A vibrating roller changes its force by reversing a shaft: one weight on it swings half a turn and then either helps or opposes two fixed ones. You design the swinging weight, 1,000 a year.

It must give 0.15 kg m about the shaft's axis, at up to 41 Hz. It turns on a bush, 80 outside and 25 wide, that is pressed into it. There is 29 of width between the fixed weights, and the housing's bore is 222.

A stop pin at radius 80 carries a polyurethane buffer, 35 across and 28 long. The weight must rest on it in two positions exactly 180° apart. It lands there with about 12 kN at each reversal. Everything runs in grease.

Half a disc does both jobs: it puts the mass to one side, and its two straight edges are the stops, half a turn apart. With radius 106 and 28 thick, less the hub's other half and the pockets, it gives 0.155 kg m. It clears the housing by 5 and has 1 of side play.

Each edge has a half-round pocket 35.2 across, centred at radius 80. The buffer beds in it over its whole width: 12 kN on 35 × 28 mm is 12 MPa, where a flat edge would load it along a line.

The hub is 100 across round the 80 bore. At 41 Hz the weight pulls with 10.3 kN, and the hub's two 10 × 28 sections hold that at 18 MPa, so plain S355 will do.

The outline is plasma-cut from plate, as its curved rim touches nothing. The faces and the bore are turned. The pockets are plasma-cut with 2 mm left on and then milled to size, set from the finished bore: in plate this thick a plasma cut can stray by a millimetre and slants, while the buffer has only 0.1 round it and the two stops must lie exactly 180° apart. A 1 mm chamfer at both mouths leads the bush in.

The model, in FreeCAD:

```python
"""Loose weight. The stop pin's buffer drives it by one edge or the other, half a turn apart."""

import math

import FreeCAD as App
import Part
from FreeCAD import Vector

SIDES = (1, -1)
LOOSE_R = 106
LOOSE_HUB = 50
LOOSE_T = 28
BUSH_OD = 80
STOP_R = 80
BUFFER_D = 35  # takes the loose weight's 8 J with 12 kN


def half_moon(radius, hub, fillet=5):
    """Half a disc with a round hub, the corners between them rounded off."""
    x = math.sqrt((hub + fillet) ** 2 - fillet ** 2)
    centre = Vector(x, fillet, 0)
    on_hub = centre * (hub / (hub + fillet))
    towards_corner = (Vector(0, -1, 0) - centre * (1 / (hub + fillet))).normalize()
    middle = centre + towards_corner * fillet

    right, left = Vector(radius, 0, 0), Vector(-radius, 0, 0)
    foot_right, foot_left = Vector(x, 0, 0), Vector(-x, 0, 0)
    on_hub_left = Vector(-on_hub.x, on_hub.y, 0)
    middle_left = Vector(-middle.x, middle.y, 0)
    curves = [
        Part.Arc(left, Vector(0, -radius, 0), right),
        Part.LineSegment(right, foot_right),
        Part.Arc(foot_right, middle, on_hub),
        Part.Arc(on_hub, Vector(0, hub, 0), on_hub_left),
        Part.Arc(on_hub_left, middle_left, foot_left),
        Part.LineSegment(foot_left, left),
    ]
    return Part.Face(Part.Wire([c.toShape() for c in curves]))


def lead_in(shape, d, thickness):
    """Chamfers both mouths of a weight's bore."""
    bottom = Part.makeCone(d / 2 + 1, d / 2, 1)
    top = Part.makeCone(d / 2, d / 2 + 1, 1, Vector(0, 0, thickness - 1))
    return shape.cut(bottom).cut(top)


weight = half_moon(LOOSE_R, LOOSE_HUB).extrude(Vector(0, 0, LOOSE_T))
for s in SIDES:
    weight = weight.cut(Part.makeCylinder((BUFFER_D + 0.2) / 2, LOOSE_T + 2, Vector(s * STOP_R, 0.1, -1)))
weight = weight.cut(Part.makeCylinder(BUSH_OD / 2, LOOSE_T + 2, Vector(0, 0, -1)))
weight = lead_in(weight, BUSH_OD, LOOSE_T)

result = weight.removeSplitter()
Part.show(result)
```
